Four buttons on a robot's frame release its brakes, and an arm may sink when one is pressed. This part must stop a palm, a knee or a passing load from pressing them, yet let a finger in.

- The buttons stand in a row, 20 mm apart, on a flat steel cover. Their rubber boots are 11 mm across and 13.2 mm high, on collars 18.4 mm across and 2.5 mm high.
- Two M3 screws, 100 mm apart and centred on the row, also carry the circuit board behind the cover. Sealing washers 1 mm thick lie between cover and part.
- Each boot seals itself, so water may pass.
- 0 to 50 °C, washed down.
- 1,000 a year.

A rim high enough over the buttons does the job, with no lid to open. The part is an open tray, 124 × 42 mm and 35 mm high. On its washers the rim stands 36 mm over the cover, so the boots end 36 - 13.2 = 22.8 mm below it. The opening is 37 mm wide, enough for a finger.

A load's corner sets the height. A square corner can reach half the opening's width, 18.5 mm, below the rim. In a tray 20 mm high the boots would end only 7.8 mm below it, and the corner would press a button. At 32 mm the corner would stop 1.3 mm short of the boots, but it also wedges the long walls apart, and sinks 1 mm deeper for each millimetre that both give. At 35 mm it stops 22.8 - 18.5 = 4.3 mm short, and the boots are still in a finger's reach.

I mould it in ABS, which needs no paint and doesn't rust. Floor and walls are about 2.5 mm thick, so they cool evenly.

One slot of 80 × 20 mm in the floor clears all four collars. It is simpler to mould than four holes, and it doesn't touch the boots' seals. The screws pass through two 3.4 mm holes beyond its ends.

Outside and inside both widen toward the rim, by 1.5°. The core therefore leaves through the open top, and no slides are needed.

The model, in build123d:

```python
"""Button guard. The row of buttons runs along x through the origin; z rises from the part's underside, 1 mm over the cover."""

import math
from build123d import *

DRAFT = 1.5
CLEAR = {3: 3.4, 4: 4.5, 5: 5.5, 6: 6.6, 8: 9, 10: 11, 12: 13.5, 16: 17.5, 24: 26}
X = Vector(1, 0, 0)
Z = Vector(0, 0, 1)
ORIGIN = Vector(0, 0, 0)


def at(point, way=Z, x=None):
    """The place of a piece whose z points along way."""
    return Plane(origin=point, x_dir=x, z_dir=way).location


def outline(*points):
    """A face through corners (u, v) or, rounded, (u, v, radius)."""
    if sum(a[0] * b[1] - a[1] * b[0] for a, b in zip(points, points[1:] + points[:1])) < 0:
        points = points[::-1]
    spots, runs = [Vector(p[0], p[1]) for p in points], []
    for k, (here, point) in enumerate(zip(spots, points)):
        if len(point) < 3:
            runs.append([here])
            continue
        back, on = (spots[k - 1] - here).normalized(), (spots[(k + 1) % len(spots)] - here).normalized()
        half = math.acos(back.dot(on)) / 2
        leg = point[2] / math.tan(half)
        runs.append([here + back * leg, here + (back + on).normalized() * point[2] * (1 / math.sin(half) - 1), here + on * leg])
    edges = [Edge.make_three_point_arc(*run) for run in runs if len(run) == 3]
    edges += [Edge.make_line(a[-1], b[0]) for a, b in zip(runs, runs[1:] + runs[:1]) if (a[-1] - b[0]).length > 1e-6]
    return Face(Wire(edges))


def oblong(u, v, length, width, radius, angle=0):
    return Pos(u, v) * Rot(0, 0, angle) * outline(*[(a * length / 2, b * width / 2, radius) for a, b in ((1, 1), (-1, 1), (-1, -1), (1, -1))])


def slab(face, plane, below, above, edge=0, draft=DRAFT):
    """A moulded plate: it leans in to both sides of its parting plane, and its rims away from that plane are rounded by edge."""
    with BuildPart() as part:
        for amount in (a for a in (above, -below) if a):
            with BuildSketch(plane):
                add(face)
            extrude(amount=amount, taper=draft)
        if edge:
            fillet([e for f in part.faces().filter_by(plane) if abs(plane.to_local_coords(f.center()).Z) > 0.1 for e in f.edges()], edge)
    return part.part


def turned(profile, centre=ORIGIN, way=Z):
    """The solid of a profile of (radius, height[, corner radius]) about an axis."""
    with BuildPart() as part:
        with BuildSketch(Plane.XZ):
            add(outline(*profile))
        revolve(axis=Axis.Z)
    return at(centre, way) * part.part


def rod(d, low, high, centre=ORIGIN, way=Z, bore=0):
    return turned([(bore / 2, low), (d / 2, low), (d / 2, high), (bore / 2, high)], centre, way)


def cut(*solids):
    add(list(solids), mode=Mode.SUBTRACT)


GUARD_L = 124
GUARD_W = 42
GUARD_H = 35  # a square corner reaches half the opening's width below the rim, and must stay off the boots
GUARD_WALL = 2.5
GUARD_SCREWS = [X * u for u in (-50, 50)]


def guard_outside():
    return slab(oblong(0, 0, GUARD_L, GUARD_W, 14), Plane.XY.offset(GUARD_H), GUARD_H, 0, 1.5)


def guard_inside():
    with BuildPart() as part:
        add(slab(oblong(0, 0, GUARD_L - 2 * GUARD_WALL, GUARD_W - 2 * GUARD_WALL, 14 - GUARD_WALL), Plane.XY.offset(GUARD_H), GUARD_H - GUARD_WALL, 0, 1.2))
        add([slab(oblong(0, 0, 80, 20, 9), Plane.XY.offset(5), 5, 0), *[rod(CLEAR[3], 0, 5, p) for p in GUARD_SCREWS]])
    return part.part


with BuildPart() as part:
    add(guard_outside())
    cut(guard_inside())

result = part.part
```
